Rear cover for an 86 mm brushless motor, 2,000 a year. Stations run rearward from the stator's end face; angles start at the signal cable and run counter-clockwise, seen from behind.

- Stator: 86 square, centring bore 80 x 2 deep. Corners beyond 28 mm from both centre lines, with a 7 mm radius in the notch, stay free for mounting screws. Four 4.5 mm holes at radius 43.5, from 31 degrees, lead to M4 threads that start 37 mm ahead.
- Windings: to station 5, within 76.2 diameter.
- Ball bearing: 35 outside, station 11 to 22, sliding. A wave washer behind it gives 60 N at 1.7 high.
- Sensor board: rear face at station 11, inner radius 18, two M3 x 8 screws at radius 28, ±38 degrees; board 1.6 thick. Its sensors' magnet, on the rotor, ends at station 6.
- Cable glands: M12 at radius 29, 0 degrees; M16 for three leads from coils around -90 degrees.

The rotor weighs 0.5 kg. The motor runs hot, in dusty air. At most 32 mm behind the stator.

Walls, boss, posts and ribs all stand on one floor and draw the same way, so the cover is die-cast in A380. Only the fits and the joint face are turned, and the holes drilled and tapped. Draft is 1 degree outside and 2 inside.

The cover is 28 mm deep with a 4.3 mm floor, which puts the wave washer at its 1.7 working height. The bearing seat is turned to 35.01 so that the outer ring can slide under the preload. Four ribs tie its boss to the wall on the side without cables.

Four lugs on the diagonals, turned to 79.97, centre the cover. A groove 0.3 mm wide and 0.3 mm deep, turned into the joint face at their foot, clears the sharp edge of the stator's bore. A plain 0.2 mm radius there would ride on that edge and could hold the cover 0.12 mm off the stator, which lets dust in.

Two posts hold the board 0.5 mm clear of the boss. The M16 gland sits at -75 degrees, near its coils. Tie-screw heads are sunk 5 mm, so M4 x 70 screws engage all 8.6 mm of thread in the front cover. The outline follows the stator's notched corners, and powder coating finishes it.

CAD program (CadQuery, mm):

```python
"""Small rear cover."""

import math
import cadquery as cq

BREAK, LEAD, ROOT = 0.3, 0.5, 0.4  # broken edge, lead-in chamfer, radius at a shoulder
SEAT = 0.01  # the bearing's sliding seat over its outer ring (H6)
SLIP = 0.03
UNDERCUT = 0.3  # width and depth of the groove at the lugs' foot, which clears the sharp edge of the stator's bore
DRAFT, CORE_DRAFT = 1, 2  # die castings, outside and inside
CAST_STOCK, CAST_FILLET = 0.6, 0.6
TAP_PAST, DRILL_PAST = 2, 5  # pitches of thread and of drilled hole beyond a screw's tip
DRILL_POINT = 140
BEARING_OUTER = 35  # 6202-2RS C3
GLAND_12, GLAND_16 = 12, 16
RIB_T = 3
RIB_H = 6
RIB_IN = 1
COVER_WALL, LUG_W = 3.5, 7  # a cover's spigot is four lugs on the diagonals
REAR_WALL, REAR_BOSS_H, BOSS_WALL, REAR_RIBS = 4.3, 16.5, 3.5, (90, 135, 180, 225)
REAR_EDGE = 0.8
BOARD_T = 1.6
PAD_R = 29
BOARD_SCREW_R = 28
BOARD_SCREW_ANGLE = 38
BOARD_SCREW, BOARD_SCREW_PITCH, BOARD_SCREW_L, POST_D = 3, 0.5, 8, 6
POST_H = 17  # the board stands clear of the bearing's boss, and its sensors of their magnet even with the wave washer flat
HALL_ANGLE, POWER_ANGLE = 0, -75  # where the leads leave the rear cover
FRAME, NOTCH, NOTCH_INNER, NOTCH_OUTER = 86, 28, 7, 1.5
REAR = 28
SPIGOT, SPIGOT_L, ROOM = 80, 1.8, 77
TIE, TIE_CLEARANCE, TIE_R, TIE_ANGLE, TIE_SUNK, TIE_COUNTERBORE = 4, 4.5, 43.5, 31, 5, 7.5
GLAND_R = 30.5


def polar(r, angle):
    return r * math.cos(math.radians(angle)), r * math.sin(math.radians(angle))


def swung(points, angle):
    c, s = polar(1, angle)
    return [(p[0] * c - p[1] * s, p[0] * s + p[1] * c, *p[2:]) for p in points]


def bolt_circle(diameter, count, start):
    return [polar(diameter / 2, start + 360 * k / count) for k in range(count)]


def outline(points, workplane):
    """The closed wire through corners (a, b) or (a, b, radius)."""
    path = []
    for k, (a, b, *radius) in enumerate(points):
        here = cq.Vector(a, b)
        if not radius:
            path.append((here, here))
            continue
        back, ahead = ((cq.Vector(*p[:2]) - here).normalized() for p in (points[k - 1], points[(k + 1) % len(points)]))
        reach = radius[0] / math.tan(back.getAngle(ahead) / 2)
        path.append((here + back * reach, here + ahead * reach))
    wire = workplane.moveTo(path[-1][1].x, path[-1][1].y)
    for start, end in path:
        wire = wire.lineTo(start.x, start.y)
        if end is not start:
            wire = wire.tangentArcPoint(end, relative=False)
    return wire.close()


def turned(profile):
    """A turned piece, from corners (diameter, z)."""
    return outline([(p[0] / 2, *p[1:]) for p in profile], cq.Workplane("XZ")).revolve(360, (0, 0, 0), (0, 1, 0))


def notched():
    """A motor's section: the square frame with its corners notched for the mounting screws."""
    edge = FRAME / 2
    corner = [(edge, NOTCH, NOTCH_OUTER), (NOTCH, NOTCH, NOTCH_INNER), (NOTCH, edge, NOTCH_OUTER)]
    return [p for k in range(4) for p in swung(corner, 90 * k)]


def lean(height, angle=CORE_DRAFT):
    """What draft takes off a diameter over a height."""
    return 2 * height * math.tan(math.radians(angle))


def hollow():
    """The room in a cover at its mouth: it follows the notched frame, goes round the tie screws' bosses and leaves a land under each lug."""
    side, notch, across, soft = FRAME / 2 - COVER_WALL, NOTCH - COVER_WALL, ROOM / math.sqrt(2), 1.5
    (x, y), boss = polar(TIE_R, TIE_ANGLE), TIE + LEAD
    quarter = [(side, y - boss, soft), (x - boss, y - boss, boss), (x - boss, notch, soft), (across - notch, notch, soft), (notch, across - notch, soft), (notch, side, soft)]
    return [p for k in range(4) for p in swung(quarter, 90 * k)]


TIE_AT = bolt_circle(2 * TIE_R, 4, TIE_ANGLE)  # four of the eight ears take a tie screw
BOARD_SCREW_AT = [polar(BOARD_SCREW_R, way * BOARD_SCREW_ANGLE) for way in (-1, 1)]
POST_AT = swung(BOARD_SCREW_AT, HALL_ANGLE)

# The rear cover as cast; its origin is the rear face. The die parts just in front of the joint face.
rim, top, boss = -REAR - CAST_STOCK, -REAR - SPIGOT_L - CAST_STOCK, BEARING_OUTER + 2 * BOSS_WALL
floor, depth = -REAR_WALL, REAR_BOSS_H - REAR_WALL

cover = (
    outline(notched(), cq.Workplane("XY", origin=(0, 0, rim)))
    .extrude(-rim, taper=DRAFT)
    .faces(">Z").edges().fillet(REAR_EDGE)
)

# The four lugs of the spigot, standing on the joint face
lugs = (
    cq.Workplane("XY", origin=(0, 0, rim))
    .rect(SPIGOT + 3 * CAST_STOCK, LUG_W)
    .extrude(-SPIGOT_L, taper=CORE_DRAFT)
)
for angle in (45, 135):
    cover = cover.union(lugs.rotate((0, 0, 0), (0, 0, 1), angle))

# What the die's core leaves free
room = (
    outline(hollow(), cq.Workplane("XY", origin=(0, 0, top)))
    .extrude(floor - top, taper=CORE_DRAFT)
    .faces(">Z").edges().fillet(CAST_FILLET)
)
cover = cover.cut(room)

# The bearing's boss, and the recess behind the bearing
cover = cover.union(turned([
    (0, floor + 2), (0, -REAR_BOSS_H), (boss, -REAR_BOSS_H, CAST_FILLET),
    (boss + lean(depth, DRAFT), floor, CAST_FILLET), (boss + 3, floor), (boss + 3, floor + 2),
]))
cover = cover.cut(turned([
    (0, floor + 1), (BEARING_OUTER - 8, floor + 1, CAST_FILLET),
    (BEARING_OUTER - 7.5, floor - CAST_STOCK), (0, floor - CAST_STOCK),
]))

# The board's posts
post = turned([(0, -POST_H), (POST_D, -POST_H), (POST_D + lean(POST_H + floor + 1, DRAFT), floor + 1), (0, floor + 1)])
for x, y in POST_AT:
    cover = cover.union(post.translate((x, y, 0)))

# The ribs, which run from inside the bearing's boss into the wall
inner, outer = boss / 2 - RIB_IN, (FRAME - COVER_WALL) / 2
rib = (
    cq.Workplane("XY", origin=(0, 0, floor + 1))
    .center((inner + outer) / 2, 0)
    .rect(outer - inner, RIB_T)
    .extrude(-(RIB_H + 1), taper=CORE_DRAFT)
)
for angle in REAR_RIBS:
    cover = cover.union(rib.rotate((0, 0, 0), (0, 0, 1), angle))

# The tie screws' cored holes, running up z from their mouths
pin_d = TIE + 1.5
pin_l = min(3.5 * pin_d, -rim - TIE_SUNK - 2)
pin = turned([(0, rim), (pin_d, rim), (pin_d - lean(pin_l), rim + pin_l, CAST_FILLET), (0, rim + pin_l)])
for x, y in TIE_AT:
    cover = cover.cut(pin.translate((x, y, 0)))

# The turned faces: joint, spigot and bearing seat
front = -REAR - SPIGOT_L
lug = SPIGOT - SLIP
groove = lug + 2 * UNDERCUT
cover = cover.intersect(turned([
    (0, 1), (1.5 * FRAME, 1),
    (1.5 * FRAME, -REAR), (groove, -REAR), (groove, UNDERCUT - REAR), (lug, UNDERCUT - REAR),
    (lug, front + BREAK), (lug - 2 * BREAK, front),
    (BEARING_OUTER + 2 * LEAD, front), (BEARING_OUTER + 2 * LEAD, -REAR_BOSS_H),
    (BEARING_OUTER + SEAT, LEAD - REAR_BOSS_H), (BEARING_OUTER + SEAT, -REAR_WALL, ROOT / 2),
    (0, -REAR_WALL),
]))

# The tie screws' holes, then the glands': the Hall cable's and the phase leads'
rear_face = cq.Workplane("XY")
cover = cover.copyWorkplane(rear_face).pushPoints(TIE_AT).cboreHole(TIE_CLEARANCE, TIE_COUNTERBORE, TIE_SUNK)
for thread, place in [(GLAND_12, polar(PAD_R, HALL_ANGLE)), (GLAND_16, polar(GLAND_R, POWER_ANGLE))]:
    cover = cover.copyWorkplane(rear_face).pushPoints([place]).hole(thread, REAR_WALL + 2)

# The board screws' blind tapped holes
engaged = BOARD_SCREW_L - BOARD_T
threaded = engaged + TAP_PAST * BOARD_SCREW_PITCH - POST_H
drilled = engaged + DRILL_PAST * BOARD_SCREW_PITCH - POST_H
core = BOARD_SCREW - BOARD_SCREW_PITCH
point = core / 2 / math.tan(math.radians(DRILL_POINT / 2))
tapped_hole = turned([
    (0, -POST_H), (BOARD_SCREW, -POST_H), (BOARD_SCREW, threaded),
    (core, threaded), (core, drilled), (0, drilled + point),
])
for x, y in POST_AT:
    cover = cover.cut(tapped_hole.translate((x, y, 0)))

result = cover
```
